At the foot of a floor-standing robot, a 430 × 132 mm opening in a milled face, 520 mm wide and about 200 mm high, must be closed by a part that carries all the plugs from the control cabinet. The face has M6 threads at (±230, ±79) and (0, ±79) mm from the opening's centre; the part holds one power connector (cut-out 112 × 36 mm, four M4 screws on 130 × 32 mm), five round connectors with M20 threads, 23 mm bodies and nuts 26 mm across flats, and an M6 earth stud that points inward. Plugs are pulled by hand, the hall is damp, the joint must seal, and 600 are needed a year.

The part is a flat carrier with many openings, so it is laser-cut from 4 mm steel DC01, which needs no tool at 600 a year. Zinc plating protects it and still lets the earth stud make contact.

At 484 × 180 mm it overlaps the opening by 27 mm at the ends and 24 mm along the sides. That leaves a band for sealant and for six clearance holes. The middle screws halve the 460 mm between the corners, where a thin plate would otherwise lift off its sealant.

Four millimetres give the power connector's M4 screws a full diameter of thread, so no nuts are needed behind. Four round connectors stand in a row, 60 mm apart, which leaves 37 mm between their bodies for fingers. The fifth stands alone at the far end. The earth stud's 6 mm hole lies beside the power connector, so that their bonding lead stays short.

The model, in CadQuery:

```python
"""Connector plate, from the opening's centre on the milled face. Z points outward and, as fitted, Y points down: the row of four round connectors lies below the power connector."""

import cadquery as cq

CLEARANCE = {6: 6.6}


def corners(long, wide, about=(0, 0)):
    """The four corners of a rectangle, anticlockwise."""
    return [(about[0] + i * long / 2, about[1] + j * wide / 2) for i, j in ((1, -1), (1, 1), (-1, 1), (-1, -1))]


CONNECTOR_PLATE = (484, 180, 4)
CONNECTOR_BOLTS = [*corners(460, 158), (0, 79), (0, -79)]
POWER_SOCKET = (-90, -28, 112, 36)  # on the connector plate: place, cut-out of a size 24 B housing
POWER_SOCKET_BOLTS = corners(130, 32, POWER_SOCKET[:2])
ROUND_SOCKETS = [(150, -20), (20, 35), (-40, 35), (-100, 35), (-160, 35)]  # measuring link; two tool supplies, tool signals, fieldbus
SOCKET_THREAD = 20
EARTH_AT = (45, -28)
EARTH_STUD = (6, 20)


socket = (
    cq.Workplane("XY", origin=(*POWER_SOCKET[:2], 0))
    .box(*POWER_SOCKET[2:], CONNECTOR_PLATE[2], centered=(True, True, False))
    .edges("|Z")
    .fillet(3)
)

result = (
    cq.Workplane("XY")
    .box(*CONNECTOR_PLATE, centered=(True, True, False))
    .edges("|Z")
    .fillet(8)
    .cut(socket)
    .faces(">Z")
    .workplane(origin=(0, 0, 0))
    .pushPoints(CONNECTOR_BOLTS)
    .hole(CLEARANCE[6])
    .pushPoints(POWER_SOCKET_BOLTS)
    .hole(4)
    .pushPoints(ROUND_SOCKETS)
    .hole(SOCKET_THREAD + 0.5)
    .pushPoints([EARTH_AT])
    .hole(EARTH_STUD[0])
)
```
